The part turns a pinion's drive into the tilting of a positioner's cradle, and also holds the left trunnion. Datum: the tilt axis and the part's outer face, table level, angles from +y (horizontal).

- Pinion: module 2.5, 12 teeth, shift +0.35, centre 283.75 away at -108 degrees. 8.5 kN at a jam; flanks at about 1,400 MPa.
- Travel: the cradle tilts 45 degrees toward -y and 90 toward +y. A fixed 30 mm pin at radius 150, -106 degrees, reaches 8 in and must stop it 2 degrees beyond each end.
- Trunnion: 24 spigot, 8 long, six M6 on 55.
- Cradle cheek: a flat steel face 25 behind the datum, reaching 106 below the axis, where it spans y -90 to 51. A slot for the table gear, 31 high and centred 52.5 above the axis, runs in from its +y edge to y -125; the part must close it.
- Table gear: its rim, 25 wide and centred 52.5 above the axis, stands 8.6 out of the cheek's face over 118 of length, centred at y -30.
- Side plate: 12 in front of the datum.

200 a year, open to dust.

Pinion and centre distance ask for a 215-tooth wheel with a shift of -0.35, but the travel between stops is only 139 degrees. I keep 93 teeth, which leaves at least three spare at each end. The teeth are hobbed and induction-hardened; 42CrMo4 takes the 1,400 MPa that way. The metal round the spigot bore and dowel holes stays soft.

The plate is solid, 25 thick, and fills the space up to the cheek. A groove 32 wide and 10 deep in the outer face takes the stop pin with 1 mm of play on each side. Its round ends are the stops, and 15 mm of metal remains behind it.

On the inner face a pocket 140 x 31, 11 deep, clears the table gear's rim by 2.4. The head laps the cheek's slot by 5 mm at its end and 10 mm above, and so closes it.

Four M10 screws hold it to the cheek; their 10 mm heads leave 2 mm to the side plate. Two 10 mm dowels, 95 apart, take the turning: 2,150 N m / 0.095 m = 22.6 kN each in a jam.

The model, in CadQuery:

```python
"""Sector. Its origin is on the tilt axis; x is the brief's +y, y points up and z runs toward the cheek. Its z = 0 is the outer face, which carries the trunnion and has the stop groove."""

import math
import cadquery as cq


def polar(radius, angle, centre=(0, 0)):
    return centre[0] + radius * math.cos(math.radians(angle)), centre[1] + radius * math.sin(math.radians(angle))


def circle_of(count, diameter, start=0, centre=(0, 0)):
    return [polar(diameter / 2, start + 360 * k / count, centre) for k in range(count)]


def grid_of(across, along, centre=(0, 0)):
    return [(centre[0] + i * across / 2, centre[1] + j * along / 2) for i, j in ((-1, -1), (1, -1), (1, 1), (-1, 1))]


class Gear:
    def __init__(self, module, teeth, shift, width):
        self.module, self.teeth, self.shift, self.width = module, teeth, shift, width


SPINDLE_OFFSET = 30  # from the table's axis to the tilt axis
TILT_BACK, TILT_FORWARD = 45, 90  # travel from level, toward -x and toward +x
OVERTRAVEL = 2  # from a limit switch to its hard stop
CLEARANCE = {3: 3.4, 4: 4.5, 5: 5.5, 6: 6.6, 8: 9, 10: 11, 12: 13.5}  # ISO 273, medium
LEAD_IN = 0.5
PRESSURE_ANGLE, BACKLASH = 20, 0.15
TABLE_GEAR = Gear(3, 137, -0.3, 25)
SECTOR = Gear(2.5, 215, -0.35, 25)


def tip_radius(gear):
    return gear.module * (gear.teeth / 2 + 1 + gear.shift)


def root_radius(gear):
    return tip_radius(gear) - 2.25 * gear.module


GEAR_Z = 40
CHEEK_SLOT_H = TABLE_GEAR.width + 6
CHEEK_SLOT_Z = GEAR_Z + TABLE_GEAR.width / 2
POCKET_L, POCKET_DEEP, POCKET_CORNER = 140, 11, 9
SECTOR_FIRST, SECTOR_LAST = -96, -4  # its teeth, counted from +x
SECTOR_HEAD = [(58, 78), (-130, 78), (-130, -18)]
SECTOR_SCREWS, SECTOR_DOWELS = grid_of(95, 26, (-22, -77)), [(-69.5, -42), (25.5, -42)]  # from the pivot
DOWEL_D = 10
STOP_R = 150
STOP_ANGLE = -106
STOP_D = 30
STOP_PLAY = 1
STOP_GROOVE = 10
STOP_LEAD = OVERTRAVEL - math.degrees(STOP_PLAY / STOP_R)
TRUNNION_PILOT = 24
TRUNNION_SCREWS = circle_of(6, 55)


def flank(gear):
    """One involute flank as (radius, angle from the tooth's middle), from its foot to the tip."""
    pressure, pitch = math.radians(PRESSURE_ANGLE), gear.module * gear.teeth / 2
    base = pitch * math.cos(pressure)
    half = (gear.module * (math.pi / 2 + 2 * gear.shift * math.tan(pressure)) - BACKLASH) / (2 * pitch) + math.tan(pressure) - pressure
    low, high = (math.sqrt(max(r / base, 1) ** 2 - 1) for r in (root_radius(gear), tip_radius(gear)))
    rolls = [low + (high - low) * k / 4 for k in range(5)]
    return [(base * math.hypot(1, roll), math.degrees(half - roll + math.atan(roll))) for roll in rolls]


def toothed_rim(gear, first, last):
    """The rim from the gap before tooth first to the gap after tooth last; tooth 0 stands on +x."""
    # The hob leaves a fillet in each root; the corners are drawn sharp
    pitch, root, side = 360 / gear.teeth, root_radius(gear), flank(gear)
    start = (first - 0.5) * pitch
    rim = cq.Workplane("XY").moveTo(*polar(root, start))
    for k in range(first, last + 1):
        rising, falling = ([polar(r, k * pitch + way * a) for r, a in side] for way in (-1, 1))
        foot = k * pitch - side[0][1]
        rim = (
            rim.threePointArc(polar(root, (start + foot) / 2), rising[0])
            .spline(rising[1:], includeCurrent=True)
            .threePointArc(polar(tip_radius(gear), k * pitch), falling[-1])
            .spline(falling[-2::-1], includeCurrent=True)
        )
        start = k * pitch + side[0][1]
    end = (last + 0.5) * pitch
    return rim.threePointArc(polar(root, (start + end) / 2), polar(root, end))


def stop_groove():
    start, end = STOP_ANGLE - TILT_BACK - STOP_LEAD, STOP_ANGLE + TILT_FORWARD + STOP_LEAD
    middle, half = (start + end) / 2, STOP_D / 2 + STOP_PLAY
    inner, outer = STOP_R - half, STOP_R + half
    return (
        cq.Workplane("XY")
        .moveTo(*polar(outer, start))
        .threePointArc(polar(outer, middle), polar(outer, end))
        .threePointArc(polar(half, end + 90, polar(STOP_R, end)), polar(inner, end))
        .threePointArc(polar(inner, middle), polar(inner, start))
        .threePointArc(polar(half, start - 90, polar(STOP_R, start)), polar(outer, start))
        .close()
        .extrude(STOP_GROOVE)
    )


def gear_pocket():
    return (
        cq.Workplane("XY", origin=(-SPINDLE_OFFSET, CHEEK_SLOT_Z, SECTOR.width - POCKET_DEEP))
        .rect(POCKET_L, CHEEK_SLOT_H)
        .extrude(POCKET_DEEP)
        .edges("|Z")
        .fillet(POCKET_CORNER)
    )


# The sector's straight sides and its head run from the last gap round to the first
sector = (
    toothed_rim(SECTOR, SECTOR_FIRST, SECTOR_LAST)
    .polyline(SECTOR_HEAD, includeCurrent=True)
    .close()
    .extrude(SECTOR.width)
    .cut(stop_groove())
    .cut(gear_pocket())
)
sector = (
    sector.faces("<Z")
    .workplane(origin=(0, 0, 0))
    .cskHole(TRUNNION_PILOT, TRUNNION_PILOT + 2 * LEAD_IN, 90)
)
sector = (
    sector.copyWorkplane(cq.Workplane("XY", origin=(0, 0, SECTOR.width)))
    .pushPoints(TRUNNION_SCREWS)
    .hole(6)
    .pushPoints(SECTOR_SCREWS)
    .hole(CLEARANCE[10])
    .pushPoints(SECTOR_DOWELS)
    .hole(DOWEL_D)
)

result = sector
```
